Design the strip that closes the front of a filing cabinet below its lowest drawer. It sits flush between the side panels' front edges, which are 747 mm apart. The drawer's front starts 65 mm above the floor and wants a 3 mm gap. Behind the strip stands the front wall of the cabinet's sheet-steel base, 0.8 mm behind the case's face, and it is spot welded to that wall and to the inner faces of the side edges. Two levelling feet stand right behind it, at ±345 mm from the middle and 18 mm back, with pads 25 mm across and 6 high. They are turned from above with a hexagon key that needs an 8 mm hole. Shoes and vacuum cleaners knock against it. One per cabinet makes 20,000 a year.

A shallow pan in 0.8 mm DC01, blanked, pierced and folded, gives a flush face and weld flanges from one piece. The thickness equals the 0.8 mm between the case's face and the base's wall, so the strip lies flat on that wall. It is powder coated with the welded case.

The face is 62 mm high, which leaves the 3 mm gap under the drawer. The end flanges, 18 mm deep, stand 747 mm apart over their outsides and weld to the side edges. A sill 28 mm deep at the top and an 18 mm flange at the bottom stiffen the face against knocks. All folds stop 2 mm short of the corners, so that the flanges don't collide.

The feet's pads reach under both long flanges' depth. The lower one is cut out at a radius of 13.5 mm round each pad, 1 mm more than the pad's own. The sill has an 8 mm hole above each foot for the key.

The part in FreeCAD (millimetres):

```python
"""Plinth."""

import math

import FreeCAD as App
import Part
from FreeCAD import Vector

WIDTH = 787
PLINTH_H = 62
EDGE_W = 20
T = 0.8
FLANGE = 18
RELIEF = 2
SILL_W = 28
FOOT_X = 345
FOOT_INSET = 18
PAD_H = 6
PAD_CLEAR = 27
KEY_HOLE = 8
HALF = WIDTH / 2
FEET = [(s * FOOT_X, FOOT_INSET) for s in (-1, 1)]

BEND = 2 * T  # outside radius of a fold, the inside radius is T
END = HALF - EDGE_W


def folded_face(corners):
    """Face through square corners, each given as (point, radius)."""
    edges = []
    for i, (point, radius) in enumerate(corners):
        before = corners[i - 1][0]
        after, next_radius = corners[(i + 1) % len(corners)]
        back = (before - point).normalize()
        ahead = (after - point).normalize()
        end = point + ahead * radius
        if radius:
            middle = point + (back + ahead) * (radius * (1 - math.sqrt(0.5)))
            edges.append(Part.Arc(point + back * radius, middle, end).toShape())
        edges.append(Part.LineSegment(end, after - ahead * next_radius).toShape())
    return Part.Face(Part.Wire(edges))


# front with the sill above and the flange below
x0 = RELIEF - END
front = folded_face([
    (Vector(x0, SILL_W, PLINTH_H), 0),
    (Vector(x0, 0, PLINTH_H), BEND),
    (Vector(x0, 0, 0), BEND),
    (Vector(x0, FLANGE, 0), 0),
    (Vector(x0, FLANGE, T), 0),
    (Vector(x0, T, T), T),
    (Vector(x0, T, PLINTH_H - T), T),
    (Vector(x0, SILL_W, PLINTH_H - T), 0),
]).extrude(Vector(2 * (END - RELIEF), 0, 0))

# front with the flanges at both ends
ends = folded_face([
    (Vector(-END, FLANGE, RELIEF), 0),
    (Vector(-END, 0, RELIEF), BEND),
    (Vector(END, 0, RELIEF), BEND),
    (Vector(END, FLANGE, RELIEF), 0),
    (Vector(END - T, FLANGE, RELIEF), 0),
    (Vector(END - T, T, RELIEF), T),
    (Vector(T - END, T, RELIEF), T),
    (Vector(T - END, FLANGE, RELIEF), 0),
]).extrude(Vector(0, 0, PLINTH_H - 2 * RELIEF))

result = front.fuse(ends)

# room for the front feet and for their key
for x, y in FEET:
    pad = Part.makeCylinder(PAD_CLEAR / 2, PAD_H, Vector(x, y, 0))
    key = Part.makeCylinder(KEY_HOLE / 2, PLINTH_H + T, Vector(x, y, 0))
    result = result.cut(pad).cut(key)

result = result.removeSplitter()
Part.show(result)
```
